Upright plate across the drone's hull, one of a pair 14 mm apart that carries the cargo hook. This one also holds the release servo.

Datum: hull centreline and floor, x to the right. The deck is 93 mm up and the walls 333 mm apart; the deck's side flanges hang 14.5 mm down along the walls. The hook's 8 mm pivot is at x -17, 31.5 mm up, and the pawl's at x -47, 61.5 mm up. The load's U-bolt, 8 mm bar, is pushed up blind from below on the centreline until its bar's centre is 28.5 mm up. The servo's output is at x 55, 50.5 mm up. Its case, 40.4 x 20 mm, has its middle 10.1 mm further right, and its ears have four holes at 49.5 x 10 mm.

The hook's pivot puts up to 1.5 kN on this plate, which must reach floor, deck and walls. 100 a year.

Every pivot lies in one plane, so a flat plate holds them in true relation. It is laser-cut from 8 mm 6061; pivot seats and threads are then made in a jig. At 1.5 kN the hook's pivot bears on 8 x 8 mm with 23 MPa.

The plate fills the hull, 333 mm wide and 93 mm high, with its upper corners notched for the deck's flanges. Its thickness allows M4 threads in the edges: three to the deck, two to the floor and two to each wall. The load spreads over all four sides without brackets.

At the bottom a funnel 30 mm wide narrows over 12 mm to an 11 mm throat. It guides the U-bolt in blind, and then keeps it on the hook with 1.5 mm a side.

The servo's case passes through a window with 0.3 mm round it, and its ears screw into four M3 threads. Four more windows with 8 mm corners lighten the plate.

The part in build123d (millimetres):

```python
"""Servo spine.

It lies in x y, with y for the height, and the servo's ears rest on z = 0. The origin is on the hull's centreline, 46.5 above the floor.
The constants give heights in the drone's own frame, where the floor is at 521.5.
"""

from build123d import *

HIGH = (Align.CENTER, Align.CENTER, Align.MAX)
SIDES = (-1, 1)
PITCH = {3: 0.5, 4: 0.7, 5: 0.8, 6: 1.0, 8: 1.25, 10: 1.0}  # ISO metric coarse, but fine for M10
ARM_Z = 590
YOKE_GAP = 52
DECK_Z = ARM_Z + YOKE_GAP / 2
BELLY_Z = 520
SHEET = 1.5
FLOOR_Z, CEILING_Z = BELLY_Z + SHEET, DECK_Z - SHEET
HULL_X = 168
INNER_X = HULL_X - SHEET
SHOULDER_PIN = 8
HOBBY_SERVO_CL = 40.4  # case length
HOBBY_SERVO_W = 20  # case width
HOBBY_SERVO_HX = 49.5  # pitch of the ear holes along the case
HOBBY_SERVO_HY = 10  # pitch of the ear holes across the case; 0 if one hole an ear
HOBBY_SERVO_AX = 10.1  # output's axis from the nearer end of the case
SPINE_T = 8
SPINE_NOTCH = (4.5, 17)
SPINE_END_ZS, SPINE_TOP_XS, SPINE_FOOT_X, SPINE_TAP = (577, 588), (-122, -30, 122), 70, 10
SPINE_WINDOWS = [(-107, 566, 86, 60), (124, 566, 52, 60), (57, 545, 60, 18), (57, 598, 60, 17)]
RING_TOP_Z = 550
THROAT_W, FUNNEL_W, FUNNEL_H = 11, 30, 12
HOOK_AT = (-17, 553)
HOOK_OPEN = 45
HOOK_HEEL = -17
HOOK_CAM_R = 31.5
PAWL_REACH = 30
PAWL_BITE = 3
PAWL_AT = (HOOK_AT[0] - PAWL_REACH, HOOK_AT[1] + HOOK_CAM_R - PAWL_BITE / 2)  # level with its tooth, so that the load does not lift it
CRANK_AT = (55, 572)
JOURNAL_D = 8
STOP_PIN = 6
STOP_AT = tuple(Vector(HOOK_AT) + Vector(7, HOOK_HEEL - STOP_PIN / 2).rotate(Axis.Z, -HOOK_OPEN))[:2]
SERVO_MID = HOBBY_SERVO_CL / 2 - HOBBY_SERVO_AX
SERVO_SCREWS = [(SERVO_MID + sx * HOBBY_SERVO_HX / 2, sz * HOBBY_SERVO_HY / 2) for sx in SIDES for sz in SIDES]


def facing(at, normal):
    return Plane(at, z_dir=normal).location


def holes(places, d, depth):
    """Plain holes that go in along -z of each place."""
    with Locations(*places):
        Cylinder(d / 2, depth, align=HIGH, mode=Mode.SUBTRACT)


def tapped(places, d, depth):
    """Blind threads, with three pitches of core hole beyond them."""
    holes(places, d, depth)
    holes(places, round(d - PITCH[d], 1), depth + 3 * PITCH[d])


def on_top(points, z):
    return [Location((x, y, z)) for x, y in points]


SPINE_MID = (FLOOR_Z + CEILING_Z) / 2


def in_spine(points):
    return [(x, z - SPINE_MID) for x, z in points]


SERVO_HOLES = [(CRANK_AT[0] + x, CRANK_AT[1] + z) for x, z in SERVO_SCREWS]
SPINE_EDGE_HOLES = [facing((x, z - SPINE_MID, SPINE_T / 2), normal) for x, z, normal in (
    *[(s * INNER_X, z, (s, 0, 0)) for s in SIDES for z in SPINE_END_ZS], *[(x, CEILING_Z, (0, 1, 0)) for x in SPINE_TOP_XS], *[(s * SPINE_FOOT_X, FLOOR_Z, (0, -1, 0)) for s in SIDES])]
SPINE_SEATS = [(SHOULDER_PIN + 0.02, [HOOK_AT, PAWL_AT]), (STOP_PIN - 0.02, [STOP_AT]), (JOURNAL_D, [CRANK_AT])]  # the servo's side has the first only


def spine_outline(servo):
    step_x, step_z = INNER_X - SPINE_NOTCH[0], CEILING_Z - SPINE_NOTCH[1]
    right = [(THROAT_W / 2, RING_TOP_Z + 0.5), (THROAT_W / 2, FLOOR_Z + FUNNEL_H), (FUNNEL_W / 2, FLOOR_Z), (INNER_X - 3, FLOOR_Z), (INNER_X, FLOOR_Z + 3),
             (INNER_X, step_z - SPINE_NOTCH[0]), (step_x, step_z), (step_x, CEILING_Z)]
    with BuildSketch() as sketch:
        Polygon(*in_spine(right + [(-x, z) for x, z in right[::-1]]), align=None)
        with Locations(*in_spine([(0, right[0][1])])):  # the throat keeps the ring on the hook
            Circle(THROAT_W / 2, mode=Mode.SUBTRACT)
        for x, z, wide, high in SPINE_WINDOWS:
            with Locations(*in_spine([(x, z)])):
                RectangleRounded(wide, high, 8, mode=Mode.SUBTRACT)
        if servo:
            with Locations(*in_spine([(CRANK_AT[0] + SERVO_MID, CRANK_AT[1])])):
                RectangleRounded(HOBBY_SERVO_CL + 0.6, HOBBY_SERVO_W + 0.6, 1, mode=Mode.SUBTRACT)
    return sketch.sketch


servo = True

outline = spine_outline(servo)
with BuildPart() as piece:
    extrude(outline, SPINE_T)
    for d, points in (SPINE_SEATS[0], (3, SERVO_HOLES)) if servo else SPINE_SEATS:
        holes(on_top(in_spine(points), SPINE_T), d, SPINE_T)
    tapped(SPINE_EDGE_HOLES, 4, SPINE_TAP)

result = piece.part
```
